- Finger grip on the outside of a glass door, 4 mm thick, of a robot's showcase. Four doors, two left-handed and two right-handed: 800 a year.
- Datum: the door latch's stud, which passes through the glass from inside.
- The stud, and a second screw 46 further from the door's free edge at the same height, each bring 5 mm of M4 thread out past nylon bushes 16 across.
- The free edge is 28.5 from the stud; the glass ends 45 above it.
- It may stand out 21.5 from the bushes, the robot's greatest width.
- A hand may tug outward with 200 N while the door is locked.
- Greasy fingers, daily wiping. Nothing sharp.

The grip has the same section along its whole length, so I extrude it in 6063-T6, saw it to 100 and tap it. Cut square and drilled evenly about its middle, one piece fits all four doors.

A 5 mm back plate lies on the bushes and uses all the thread that the screws offer. From its top a slanted lip comes down and out to 20 mm, inside the width limit. Fingertips enter from below, through a gap that is 13 mm wide at its mouth and narrows to a rounded root 17 up. A fingertip 12 thick goes in about 6, enough to swing an unlocked door; greasy fingers must press upward as they pull, or they slide off down the slant. Dust and drips can't collect in it, since it is open downward.

The lip is about 2.5 thick. A 200 N tug some 16 mm below its root gives 200 x 16 / (100 x 2.5² / 6) = 31 MPa, far below yield. The two M4 threads are 46 apart, 8 above the lower edge. One takes the latch's stud, so half of a tug at the grip's middle goes straight into the latch, and the glass passes on most of the rest. All corners of the section are rounded. Plain sawn ends would have sharp edges, just where hands grip and wipe, so both ends are chamfered by 0.4 all round, which the section's smallest corners, of 0.5, still allow. Tapping leaves burrs where the threads come out in the finger gap, so an abrasive brush is drawn through the gap afterwards, from end to end.

CAD program (CadQuery, mm):

```python
"""Door pull. The origin is the middle of the back's lower edge, x points out from the glass and z up. The latch's stud enters at z = 8, and at y = 23 or -23 by the door's hand."""

import cadquery as cq

SIDES = (1, -1)
LEAF_REACH = 240
PULL_FROM = 137
PULL_L = 100
PULL_H = 30
PULL_OUT = 20
PULL_T = 5
PULL_SCREW_Z = 8
PULL_BREAK = 0.4  # chamfer of the sawn ends, less than the section's smallest corner radius
LATCH_OFF = 30
LATCH_AT = LEAF_REACH - LATCH_OFF
PULL_PITCH = 2 * (LATCH_AT - PULL_FROM) - PULL_L  # the latch's stud is one of the pull's two screws, so that the latch takes most of a tug

PULL_PROFILE = [(0, 0, 0.5), (PULL_T, 0, 0.5), (PULL_T, PULL_H - 11, 0.8), (PULL_OUT - 2, 0, 0.8), (PULL_OUT, 1.5, 0.8), (0, PULL_H + 1, 0.6)]
PULL_TAPS = [(end * PULL_PITCH / 2, PULL_SCREW_Z) for end in SIDES]

pull = (
    cq.Workplane("XZ")
    .polyline([(x, z) for x, z, _ in PULL_PROFILE])
    .close()
    .extrude(PULL_L / 2, both=True)
)
for x, z, radius in PULL_PROFILE:
    pull = pull.edges(cq.selectors.NearestToPointSelector((x, 0, z))).fillet(radius)
pull = pull.faces("<Y or >Y").edges().chamfer(PULL_BREAK)

taps = cq.Workplane("YZ").pushPoints(PULL_TAPS).circle(4 / 2).extrude(PULL_T + 1)
pull = pull.cut(taps)  # brushed free of burrs in the finger gap

result = pull
```
